- Job: closes an inspection hatch in the top of a robot's cast arm, through which a fitter lays a toothed belt and gauges its tension.
- Opening: 38 × 58 mm with 6.5 mm corners, in the floor of a flat milled recess 53 mm wide. The recess has 6.5 mm corners at one end, 43.5 mm from the opening's centre, and is open at the other.
- Threads: four M5, at ±16 mm across and ±36 mm along from the opening's centre, right through the 8 mm roof into the room below.
- Seal: a rubber gasket 1 mm thick, squeezed to 0.8 mm; IP65 outside, a dry room inside.
- Surroundings: clean rooms, wiped often, 5 to 55 °C.
- Use: opened only for belt service, with ordinary tools.
- Quantity: two per robot, 800 a year.

A flat plate does this job, provided it stays flat between screws that are 72 mm apart; otherwise the gasket leaks along the long sides. I take 4 mm S235, which is stiff enough to press 1 mm rubber evenly without a folded rim.

It is 52 × 86 mm. That fits the 53 mm recess with 0.5 mm on each side and overlaps the opening by 7 mm along its length and 14 mm at the ends, where the screws are. The corners have a 6 mm radius and so clear those left by the cutter. Four 5.5 mm holes take M5 button heads, which are easy to wipe. The gasket does not seal the threads, which open into the dry room, so the screws go in with thread lock, renewed after each belt service.

The laser cuts outline and holes in one go, and the plate is painted white. It is symmetrical, so it fits either way round and on both hatches.

CAD program (FreeCAD, mm):

```python
"""Belt cover."""

import FreeCAD as App
import Part
from FreeCAD import Vector

SIDES = (-1, 1)
CLEAR = {3: 3.4, 4: 4.5, 5: 5.5, 6: 6.6, 8: 9, 20: 22}  # ISO 273

HATCH = (52, 86, 6)
HATCH_SPOTS = [(i * 16, j * 36) for i in SIDES for j in SIDES]
PLATE_THICK = 4

width, height, radius = HATCH
plate = Part.makeBox(width, height, PLATE_THICK, Vector(-width / 2, -height / 2, 0))
corners = [e for e in plate.Edges if abs(e.Length - PLATE_THICK) < 1e-6]
plate = plate.makeFillet(radius, corners)

holes = [Part.makeCylinder(CLEAR[5] / 2, PLATE_THICK + 2, Vector(x, y, -1)) for x, y in HATCH_SPOTS]
plate = plate.cut(holes)

result = plate
Part.show(result)
```
